- Covers the place where the power lead enters a small servo motor, and holds that lead; a pull must not reach the soldered joints.
- Datum: the housing's flat, z = 0, at the middle of the cover's front edge; y runs rearwards.
- A gasket lies under the foot and works at 0.65 mm thickness. It has a 4.6 mm hole round each screw.
- Tapped M2 holes at (±6, 6.8), usable depth 3.5 mm.
- Lead: 6.4 mm jacket, leaving forwards, axis at z = 5.95. A crimped ring on it, 7.4 mm across, lies from y = 9.1 to 11.1.
- A rubber grommet, 8 mm wide, 2 mm long and round-topped, seals the lead at the front.
- Wires and earth tag need room from y = 12.1 to 19.4.
- A 6 mm encoder lead passes above: its axis is at z = 14.4 over y = 22.5 and rises forwards at 45°. Its clamp begins at y = 24.
- Spray, hot housing; 20,000 a year.

The lead's pull shapes the inside. The walls round the two screw wells stand 5.6 mm apart at the lead's axis, so they pinch the 6.4 mm jacket. The 7.4 mm ring lies just behind them and cannot pass, so a pull ends in the screws.

The encoder lead shapes the outside. The roof is 13.2 mm above the foot for the first 9.5 mm, then falls to 5 mm at the rear. Kept level, it would stand more than 1 mm into that lead.

Two 4.2 mm bosses reach 0.65 mm below the foot and stand on the housing, so the screws clamp on a hard stop and not on the gasket. Well floors 4.3 mm up let M2 x 8 screws bite 3.05 mm. The wells open to the sides.

Glass-filled, flame-retardant PBT stands the heat beside live wires. It is moulded with 1.5 mm walls, 1 mm round the wells, and 4.5° of draft outside. With level well floors, the blocks under them would be solid for 4.3 mm, nearly three times the wall, and likely to sink or hold voids. So the wells go down to 1.5 mm above the foot beside the screw heads, from x = ±8.5 outwards. What stays under the heads is at most some 2.5 mm thick round the screw's hole. The grommet's slot is open at the foot, so the cover drops over lead and grommet.

CAD program (build123d, mm):

```python
"""Small outlet cover. Here z = 0 is its foot, 0.65 mm above the housing's flat; x and y are as in the brief."""

import math
from types import SimpleNamespace
from build123d import *

MOULD_DRAFT = 0.75
FOAM_SEATED = 0.65
STOP_BOSS = 4.2
S = SimpleNamespace(
    name="Small", stands=(-207.5, 6.5), turned=3,
    size=38, corner=2.5, plate=6, pilot=30, pilot_high=3, bolt_circle=45, bolt_hole=3.4,  # the servo flange of frame size 38
    frame_at=14, shield_at=63, cover_at=78, length=103,
    barrel=38, rail=24, rail_corner=1.2, blend=1.5,
    ties=[(9.3, 16.2), (-9.3, 16.2), (-9.3, -16.2), (9.3, -16.2)], tie=2.5, tie_hole=3, tie_notch=5.4, tie_seat=2.8,
    shaft=8, shaft_out=25, shoulder_at=-3.5, end_thread=(3, 7), key=None, key_angle=0, edge=0.5,
    seal=22, seal_face=-3, seal_floor=4.5,
    outlet=(24, 22.5, 13.2), outlet_at=52.5, outlet_roof=(9.5, 5), outlet_screw=(6, 6.8),  # roof: flat length, height at the rear
    hood=24, hood_foot=4.3, hood_tail=5.5, clamp_screw=7.5,
    warning=(12, 68.3, 0.8), nameplate=(21, 25),
    tie_length=65, web_hole=19.5, spigot=2.6, joint_ring=(1, 0.6, 1.3), cover_ring=(1, 0.7, 1.3),
    front="609", front_hub=None, hub_end=15.8, circlip=(1.2, 25.2, 1.3, 4.4, 2.6, 2, 5.2),  # DIN 472
    rear="696", rear_at=68.5, sleeve=17.5, sleeve_over=0.035, rear_hub=21, wave=(14.6, 12, 0.2, 1.1), preload=(1.7, 18), room=29.4, room_deep=11, ribs=0,
    stator=33, shrink=0.07, bore=19.6, stack=34, stack_at=21.3, tooth=2.5, tip=10.6, opening=1.2, slot_floor=14.5, weld_groove=(1.6, 0.15), tongue=(0.75, 0.8),
    liner=0.13, cuff=1.4, saddle=1.6, cheek=0.8, resin_at=16.3, coil_end=(12.3, 1.5, 0.4), wire=0.25, turns=72,
    board=(30.4, 16.5, 0.8), phase_pads=(9.7, 30, 1.15), core_wire=1.35, lead_hole=(-2.5, 67.5, 5), sleeve_lining=5, window=(12.1, 19.4), earth=(4, 69, 2, 4), ferrule_at=9.1,
    rotor=19, wrap=0.15, magnet=(6.3, 1.6), balance=1, collar=11.5, core_seat=10, core_over=0.03, core_groove=(3, 4.3), neck=8.5,
    cover_bore=33, cover_play=0.25, cover_wall=1.6, cover_screw=(2.5, 28), cover_screw_seat=22.3,
    rated=0.32, peak=0.95, rpm=5000, radial=69, axial=59, volts=84, amps=1.0,
)
M = SimpleNamespace(
    name="Medium", stands=(-121.5, 6.5), turned=1,
    size=60, corner=4, plate=6.5, pilot=50, pilot_high=3, bolt_circle=70, bolt_hole=4.5,  # the servo flange of frame size 60
    frame_at=6.5, shield_at=73, cover_at=78.5, length=98.5,
    barrel=63, rail=19.5, rail_corner=2, blend=1.5, cove=6, bead=(28.3, 1.8, 0.6),  # bead: reach, width and radius of the rib beside a cove
    ties=[(26.3, 16), (-16, 26.3), (-26.3, -16), (16, -26.3)], tie=3, tie_hole=3.4, tie_notch=6.5, tie_seat=3.4,
    shaft=14, shaft_out=30, shoulder_at=0, end_thread=(5, 12), key=(5, 5, 22, 3), key_angle=90, edge=0.7,  # DIN 6885: width, height, length, depth
    seal=28, seal_face=-3, seal_floor=1.5,
    outlet=(32, 33, 12.8), outlet_at=43.5, outlet_roof=(26, 6), outlet_screw=(10.5, 13.8),
    hood=30, hood_foot=3.3, hood_tail=5.8, clamp_screw=10,
    warning=(15, 37.6, 3.2), nameplate=(17, 17),
    tie_length=75, web_hole=19, spigot=3.5, joint_ring=(1, 1, 1.3), cover_ring=(1.5, 0.9, 2),
    front="6202", front_hub=41, hub_end=16.4, circlip=(1.5, 37, 1.6, 5.4, 3.4, 2.5, 6.8), web=2,  # DIN 472
    rear="6000", rear_at=67, sleeve=29, sleeve_over=0.055, rear_hub=33.5, wave=(25.6, 21.4, 0.35, 1.4), preload=(2.2, 40), room=51, room_deep=4.5, ribs=4,
    stator=56, shrink=0.1, bore=32.8, stack=36, stack_at=22.8, tooth=4.6, tip=17.4, opening=2, slot_floor=24.5, weld_groove=(3, 0.4), tongue=(1.6, 1),
    liner=0.18, cuff=1.5, saddle=1.9, cheek=1, resin_at=16.7, coil_end=(23, 2.7, 0.5), wire=0.5, turns=60,
    board=(52, 35.5, 1), phase_pads=(19.3, 10, 1.35), core_wire=1.6, lead_hole=(0, 66, 6.5), sleeve_lining=3.4, window=(19.1, 27.5), earth=(9.5, 67, 2, 4), ferrule_at=6.5,
    rotor=32, wrap=0.2, magnet=(10.9, 2.5), balance=1.5, collar=19.5, core_seat=17, core_over=0.04, core_groove=(4, 7.3), neck=14,
    cover_bore=56, cover_play=0.4, cover_wall=2, cover_screw=(3, 10), cover_screw_seat=9, cover_circle=43, well=6.2, screw_ring=(1.5, 6.8, 1.15),
    rated=1.3, peak=3.8, rpm=5000, radial=245, axial=98, volts=106, amps=2.6,
)
OUTLET_DRAFT, OUTLET_WALL, OUTLET_FLOOR, OUTLET_WELL, OUTLET_SCREW = 4.5, 1.5, 4.3, 4.4, (2, 8)
GROMMET, GROMMET_LONG, LEAD_HIGH = 8, 2.4, 5.3
PINCH = 5.4
PINCH_AT = 5.7
PINCH_RIB = 1.4
WELL_STEP = 8.5  # from here outwards, clear of the screw heads, the wells go deeper
PLUG_PITCH = 4.14
PLUG_RIM = 1.4
PLUG_BODY = 12.5
PLUG_LONG = 23.8
PLUG_SILO = 3.5
PLUG_RIB = (1, 1.8)  # width and height of the ribs along the underside of the two-row plugs


def square(half):
    return [(half, half), (-half, half), (-half, -half), (half, -half)]


def outline(points, plane=Plane.XY):
    """A polygon; a third number rounds that corner."""
    with BuildSketch(plane) as sketch:
        Polygon(*[p[:2] for p in points], align=None)
        for p in points:
            if len(p) > 2:
                fillet(sketch.vertices().sort_by_distance((*p[:2], 0))[0], p[2])
    return sketch.sketch


def drafted(sketch, amount, angle, mode=Mode.ADD):
    """An extrusion whose sides lean in by angle."""
    solids = []
    for face in sketch.faces():
        pull = face.normal_at() * math.copysign(1, amount)
        with BuildPart() as prism:
            extrude(face, amount)
            draft([f for f in prism.faces() if abs(f.normal_at().dot(pull)) < 0.1], Plane(face.center(), z_dir=pull), angle)
        solids.append(prism.part)
    add(solids, mode=mode)


def disc(d, z=0, at=((0, 0),)):
    with BuildSketch(Plane.XY.offset(z)) as sketch:
        with Locations(*at):
            Circle(d / 2)
    return sketch.sketch


def rounded(wide, high, radius, plane=Plane.XY, at=((0, 0),)):
    with BuildSketch(plane) as sketch:
        with Locations(*at):
            RectangleRounded(wide, high, radius)
    return sketch.sketch


def grommet_outline(y=0):
    with BuildSketch(Plane.XZ.offset(-y)) as sketch:
        Rectangle(GROMMET, LEAD_HIGH, align=(Align.CENTER, Align.MIN))
        with Locations((0, LEAD_HIGH)):
            Circle(GROMMET / 2)
    return sketch.sketch


def outlet_body(m, inset):
    (wide, long, high), (flat, tail) = m.outlet, m.outlet_roof
    drop = inset * math.hypot(1, (high - tail) / (long - flat))
    with BuildPart() as body:
        drafted(rounded(wide - 2 * inset, long - 2 * inset, 2.7 - inset, at=[(0, long / 2)]), high - inset, OUTLET_DRAFT)
        extrude(outline([(flat, high - drop), (long, tail - drop), (long, high), (flat, high)] if inset else [(flat, high), (long, tail), (long, high)], Plane.YZ), wide, both=True, mode=Mode.SUBTRACT)
    return body.part


def outlet_wells(m, wide, z):
    x, y = m.outlet_screw
    with BuildSketch(Plane.XY.offset(z)) as sketch:
        for side in (1, -1):
            SlotCenterPoint((side * (x + 5), y), (side * x, y), wide)
    return sketch.sketch


def outlet_room(m):
    high = m.outlet[2]
    with BuildPart() as room:
        add(outlet_body(m, OUTLET_WALL))
        drafted(outlet_wells(m, OUTLET_WELL + 2.2, high), -high, MOULD_DRAFT, Mode.SUBTRACT)
        if m is M:  # two ribs pinch the lead; in the small outlet the screws' wells do
            wide = m.outlet[0] / 2
            ribs = rounded(wide, PINCH_RIB, 0.5, Plane.XY.offset(high), [(side * (wide + PINCH) / 2, PINCH_AT) for side in (1, -1)])
            drafted(ribs, 1.5 - high, MOULD_DRAFT, Mode.SUBTRACT)
    return room.part


def lying_plug(x, y, heading, dip, roll, columns, rows):
    pose = Rot(0, 0, heading) * Rot(0, 90 + dip, 0) * Rot(0, 0, 90 + roll)
    half_x, half_y = (columns * PLUG_PITCH + PLUG_RIM) / 2, (rows * PLUG_PITCH + PLUG_RIM) / 2
    nose = (PLUG_PITCH + PLUG_RIM - PLUG_SILO) / 2
    corners = [(a * (half_x - cut - 0.5), b * (half_y - cut - 0.5), z) for a, b in square(1) for cut, z in ((0, PLUG_BODY), (nose, PLUG_LONG))]
    corners += [(a * (half_x - 0.48), 0.48 - half_y - PLUG_RIB[1], PLUG_BODY) for a in (1, -1) if rows == 2]
    return Pos(x, y, 0.5 * math.cos(math.radians(dip)) - min((pose * Pos(*c)).position.Z for c in corners)) * pose


S.power_plug, S.encoder_plug = lying_plug(-207, -93, 198, 15, -20, 2, 2), lying_plug(-220, -79.5, 160, 0, -90, 5, 3)
M.power_plug, M.encoder_plug = lying_plug(-11, -19, 172, 18, 0, 2, 2), lying_plug(-40, -51, 12, 3, 10, 3, 2)
m = S

(x, y), high = m.outlet_screw, m.outlet[2]
with BuildPart() as cover:
    add(outlet_body(m, 0))
    fillet([e for e in cover.edges() if e.bounding_box().min.Z > m.outlet_roof[1] - 0.5], 0.6)
    add(outlet_room(m), mode=Mode.SUBTRACT)
    drafted(outlet_wells(m, OUTLET_WELL + 0.25, high), OUTLET_FLOOR - high, MOULD_DRAFT, Mode.SUBTRACT)
    # beside the heads only a wall's thickness is left over the foot, so that no thick block can sink
    deeper = rounded(8, OUTLET_WELL - 0.2, 0.5, Plane.XY.offset(OUTLET_FLOOR), [(side * (WELL_STEP + 4), y) for side in (1, -1)])
    drafted(deeper, OUTLET_WALL - OUTLET_FLOOR, MOULD_DRAFT, Mode.SUBTRACT)
    extrude(disc(STOP_BOSS, 0, [(x, y), (-x, y)]), -FOAM_SEATED)
    extrude(disc(OUTLET_SCREW[0] + 0.3, 0, [(x, y), (-x, y)]), high, both=True, mode=Mode.SUBTRACT)
    extrude(grommet_outline(), -GROMMET_LONG, mode=Mode.SUBTRACT)

result = cover.part
```
